A squat rack for the home stands on two base members, 10,000 a year, each resting on a soft foot at either end and carrying one upright. Measured along the member from the upright's axis, positive toward the lifter, a U-shaped bracket (101 mm wide and 46 mm deep inside, 420 mm long) straddles it, with M10 cross bolts 25 mm below its inner top face at -195, 0 and 195 mm, and upright M10 bolts in loose 16 mm spacers at ±110 mm; crossbar plates 50 mm high take M10 cross bolts at -410 and -320 mm, and a 25 mm plate peg is bolted from below at -490 mm. It carries 1,472 N acting at +30 mm, and with 981 N there, 1.94 m above the floor, a push of 125 N either way must not tip it.

The member needs reach, a flat top for the bracket and little mass, so it is stock S235 tube, 100 × 50 × 2 mm, laid flat, sawn, drilled in a jig and powder coated.

It reaches 342 mm toward the lifter, where tipping takes 981 × 312 / 1,944 = 157 N. The other end runs to 688 mm, 198 mm past the peg, so the stored plates' weight lies between the feet.

Under the full load, taken as supported at its ends, it sees 1,472 × 312 × 718 / 1,030 = 320 N·m. Over a section modulus of about 10,500 mm³ that is 30 MPa.

Bolt holes are 11 mm. At ±110 mm the top wall opens to 16.5 mm, so each spacer stands on the lower wall and takes the bolt's clamping force. At the peg it opens to 26 mm: the peg rests on the lower wall and the top wall steadies it.

The model, in OpenSCAD:

```openscad
// Floor tube.

$fn = 96;

WALL = 2;
INSIDE_R = 1;
M10_HOLE = 11;
FLOOR_W = 100;
FLOOR_H = 50;
FLOOR_FRONT = -688;
FLOOR_REAR = 342;
PEG_Y = -490;
PEG_HOLE = 26;
CROSS_Y = -365;
FLANGE_PITCH = 45;
SADDLE_PITCH = 195;
HOLD_DOWN_Y = 110;
SPACER_HOLE = 16.5;
SADDLE_YS = [-SADDLE_PITCH, 0, SADDLE_PITCH];
FLANGE_YS = [CROSS_Y - FLANGE_PITCH, CROSS_Y + FLANGE_PITCH];
HOLD_DOWN_YS = [-HOLD_DOWN_Y, HOLD_DOWN_Y];
eps = 0.01;

module rounded_rect(width, height, radius) {
    offset(r = radius)
        square([width - 2 * radius, height - 2 * radius], center = true);
}

module box_tube(width, height, wall = WALL) {
    translate([0, FLOOR_REAR, 0])
        rotate([90, 0, 0])
            linear_extrude(FLOOR_REAR - FLOOR_FRONT)
                difference() {
                    rounded_rect(width, height, wall + INSIDE_R);
                    rounded_rect(width - 2 * wall, height - 2 * wall, INSIDE_R);
                }
}

module side_holes() {
    for (y = concat(SADDLE_YS, FLANGE_YS))
        translate([0, y, 0])
            rotate([0, 90, 0])
                cylinder(d = M10_HOLE, h = 2 * FLOOR_W, center = true);
}

module upright_holes() {
    for (y = concat([PEG_Y], HOLD_DOWN_YS))
        translate([0, y, 0])
            cylinder(d = M10_HOLE, h = 2 * FLOOR_H, center = true);
}

// Hole through the top wall only.
module top_hole(y, diameter) {
    translate([0, y, FLOOR_H / 2 - WALL - eps])
        cylinder(d = diameter, h = WALL + 2 * eps);
}

module peg_hole() {
    top_hole(PEG_Y, PEG_HOLE);
}

module spacer_holes() {
    for (y = HOLD_DOWN_YS)
        top_hole(y, SPACER_HOLE);
}

difference() {
    box_tube(FLOOR_W, FLOOR_H);
    side_holes();
    upright_holes();
    peg_hole();
    spacer_holes();
}
```
